Datum: centre of the flat rear face of a robot's elbow housing, y across, z up.
- Encloses three motors that stick out of that face, and keeps in purge air of up to 20 kPa.
- The face is 220 × 304 with R66 corners; its opening is 200 × 240. A 1 mm gasket lies between.
- M6 threads, 14 deep, at (±38, ±140) and (±75, ±135).
- Motors 60 across flats at (−57, 69), (−57, −69) and (57, −69), reaching 172 behind the face. Their plugs stand up to 26 off the flats that face z = 0, and the leads run forward from there.
- A 35 mm tube on the centre line ends 283 behind the face. An M50 × 1.5 cable gland, fixed in the cover by a lock nut, must grip it. The gland stands 30 proud, and its thread suits a wall of up to 6.
- Weld spatter and dust. Must come off for service.
- 300 a year.

This is a deep, closed cup, needed 300 times a year. Sand casting in A356 gives it in one airtight piece; a folded box would have seams to seal.

The gland sets the depth. At 248 the tube still stands 34 out of the back wall, so the 30 mm gland grips it fully. Inside, about 72 is left free behind the motors.

The back wall is 5, which leaves thread for the lock nut. Its hole is 50.5. The sides lean in from 106 to 97 half width, which is draft for the mould, and still clear the motors by 7 at their rear ends.

A 12 mm flange reaches out above and below, where all eight screws are. Spot faces leave 10 under the heads. At 20 kPa the air pushes with about 0.049 m² × 20 kPa = 1 kN, or 120 N a screw. Only the joint face is milled; then the holes are drilled and the cover is painted.

The model, in build123d:

```python
"""Rear cover. z = 0 is its joint face, which lies 0.8, the squeezed gasket, behind the brief's datum; z runs to the rear, x is the brief's y, and y points down."""

from functools import cache
from math import acos, atan2, cos, hypot, pi, radians, sin, tan
from typing import NamedTuple
from build123d import *

CLEARANCES = {3: 3.4, 4: 4.5, 5: 5.5, 6: 6.6, 8: 9, 10: 11, 12: 13.5, 16: 17.5, 20: 22}  # ISO 273, medium
COUNTERBORES = {3: 6, 4: 7.5, 5: 9.5, 6: 11, 8: 14, 10: 17.5, 12: 20, 16: 26}
POINT = tan(radians(31))  # depth of a drill's point, by its radius


class Holes(NamedTuple):
    """Like holes that start in one face, whose z points out of the metal."""
    face: Plane
    spots: list
    d: float  # drill or reamer
    depth: float
    through: bool = False
    thread: tuple = None  # size, pitch, length
    sink: tuple = None  # counterbore or spot face: diameter, and how far it rises above the face
    reamed: bool = False
    slot: list = None  # the outline of a milled slot of the same width and depth


def clearance(face, spots, size, grip, sunk=0):
    """Screw holes; the heads bear on the face, above which a spot face is cut `sunk` high."""
    return Holes(face, spots, CLEARANCES[size], grip, True, sink=(COUNTERBORES[size], sunk) if sunk else None)


def grid(us, vs):
    return [(u, v) for u in us for v in vs]


def up(z, frame=Plane.XY):
    """The face at z in a frame, looking along +z."""
    return frame.offset(z)


def within(frame, inner):
    return Plane(frame.location * (inner.location if isinstance(inner, Plane) else inner))


def oblong(half_u, half_v, r, u=0, v=0):
    return [(u + i * (half_u - r), v + j * (half_v - r), r) for i, j in ((1, -1), (1, 1), (-1, 1), (-1, -1))]


def grown(circles, by):
    return [(u, v, r + by) for u, v, r in circles]


def runs(circles):
    """The straight runs of a belt: start, end, and the direction of the outward normal."""
    lines = []
    for (u, v, r), (s, t, q) in zip(circles, circles[1:] + circles[:1]):
        normal = atan2(t - v, s - u) - acos((r - q) / hypot(s - u, t - v))
        lines.append(((u + r * cos(normal), v + r * sin(normal)), (s + q * cos(normal), t + q * sin(normal)), normal))
    return lines


def chamfered(profile):
    """A turned profile (r, z) or (r, z, chamfer), with its chamfers as points."""
    points = []
    for before, (r, z, *size), after in zip(profile[-1:] + profile, profile, profile[1:] + profile[:1]):
        for other in (before, after) if size else ():
            share = size[0] / hypot(other[0] - r, other[1] - z)
            points.append((r + (other[0] - r) * share, z + (other[1] - z) * share))
        points += [] if size else [(r, z)]
    return points


STOCK = 3  # on the machined faces of castings
SMALL_BLEND = 3
COVER_WALL = 5
HOUSING_SECTION = (110, 152, 66)  # half width, half height, corner
REAR_SPOTS = grid((-38, 38), (-140, 140)) + grid((-75, 75), (-135, 135))
FIBRE_GLAND = 50
REAR_FLANGE, REAR_LENGTH = 12, 248
REAR_COVER = [(REAR_FLANGE - 1, 106, 132, 58), (60, 103, 124, 44), (REAR_LENGTH, 97, 116, 32)]  # distance from the joint face, half width, half height, corner
REAR_EDGE, REAR_MOUTH = 24, oblong(101, 126, 52)
REAR_COVER_HOLES = clearance(up(REAR_FLANGE - 2), REAR_SPOTS, 6, REAR_FLANGE - 2, sunk=4)
FIBRE_HOLE = Holes(up(REAR_LENGTH), [(0, 0)], FIBRE_GLAND + 0.5, COVER_WALL, True)


def loop(circles, frame=Plane.XY):
    edges, lines = [], runs(circles)
    at = lambda u, v: frame.from_local_coords((u, v, 0))
    for (u, v, r), (_, start, before), (end, onward, after) in zip(circles, lines[-1:] + lines, lines):
        if abs(r) > 1e-6:
            turn = (after - before) % (2 * pi) if r > 0 else -((before - after) % (2 * pi))
            edges.append(Edge.make_three_point_arc(at(*start), at(u + r * cos(before + turn / 2), v + r * sin(before + turn / 2)), at(*end)))
        edges.append(Edge.make_line(at(*end), at(*onward)))
    return Wire(edges)


def outline(circles, frame=Plane.XY):
    return Face(loop(circles, frame))


def section(profile):
    """The half section of a turned piece, to be revolved about z."""
    return Face(Wire.make_polygon([(r, 0, z) for r, z in chamfered(profile)]))


def prism(circles, start, end, frame=Plane.XY):
    return Solid.extrude(outline(circles, frame.offset(start)), frame.z_dir * (end - start))


def drafted(circles, levels, frame=Plane.XY):
    """An outline carried through levels (z, how far it grows)."""
    return Solid.make_loft([loop(grown(circles, by), frame.offset(z)) for z, by in levels], ruled=True)


def rod(r, start, end, frame=Plane.XY, at=(0, 0), end_r=None):
    base = within(frame, Pos(*at, start))
    return Solid.make_cylinder(r, end - start, base) if end_r is None else Solid.make_cone(r, end_r, end - start, base)


def hole_cutter(holes):
    r, flat = holes.d / 2, holes.through or holes.sink and not holes.sink[1]
    profile = [(0, 0), (r, 0), (r, -holes.depth - 0.01 * holes.through), (0, -holes.depth - 0.01 * holes.through - (0 if flat else r * POINT))]
    if holes.reamed and holes.d > 13 and not holes.through:  # a large reamer leaves a step above the drill's cone
        profile[2:] = [(r, 0.5 - holes.depth), (r - 0.25, 0.5 - holes.depth), (r - 0.25, -holes.depth), (0, -holes.depth - (r - 0.25) * POINT)]
    if holes.thread:
        size, _, length = holes.thread
        profile[1:2] = [(size / 2, 0), (size / 2, -length), (r, -length)]
        profile = [(0, 0), (size / 2, 0), (size / 2, -length - 0.01), (0, -length - 0.01)] if holes.through else profile
    if holes.sink and holes.sink[1]:
        profile[0:1] = [(0, holes.sink[1] + 0.01), (holes.sink[0] / 2, holes.sink[1] + 0.01), (holes.sink[0] / 2, 0)]
    return Solid.revolve(section(profile), 360, Axis.Z)


def drill(*patterns):
    """Feature: cuts patterns of holes into the part that is being built."""
    cutters = [hole_cutter(holes) for holes in patterns]
    cut(*[cutter.moved(holes.face.location * Pos(*spot)) for holes, cutter in zip(patterns, cutters) for spot in holes.spots],
        *[prism(holes.slot, -holes.depth, 0, holes.face) for holes in patterns if holes.slot])


def cut(*solids):
    """Feature: takes solids away."""
    add(list(solids), mode=Mode.SUBTRACT)


def cup(levels, edge):
    """A drafted cup's outside or inside through outlines (z, belt), with its top edge rounded."""
    solid = Solid.make_loft([loop(circles, up(z)) for z, circles in levels], ruled=True)
    return solid.fillet(edge, solid.faces().sort_by(Axis.Z)[-1].edges())


@cache
def rear_cover_skin():
    with BuildPart() as skin:
        add(drafted(oblong(HOUSING_SECTION[0] - 1, *HOUSING_SECTION[1:]), [(-STOCK, 0), (REAR_FLANGE, -0.5)]))
        add(cup([(z, oblong(*sizes)) for z, *sizes in REAR_COVER], REAR_EDGE))
        fillet(skin.edges(Select.NEW), SMALL_BLEND)
    return skin.part


@cache
def rear_cover_room():
    rows = [(z - COVER_WALL * (z == REAR_LENGTH), grown(oblong(*sizes), -COVER_WALL)) for z, *sizes in REAR_COVER[1:]]
    return cup([(-STOCK - 1, REAR_MOUTH), *rows], REAR_EDGE - COVER_WALL)


with BuildPart() as cover:
    add(rear_cover_skin())
    cut(rear_cover_room())
    cut(rod(300, -10, 0))
    drill(REAR_COVER_HOLES, FIBRE_HOLE)

result = cover.part
```
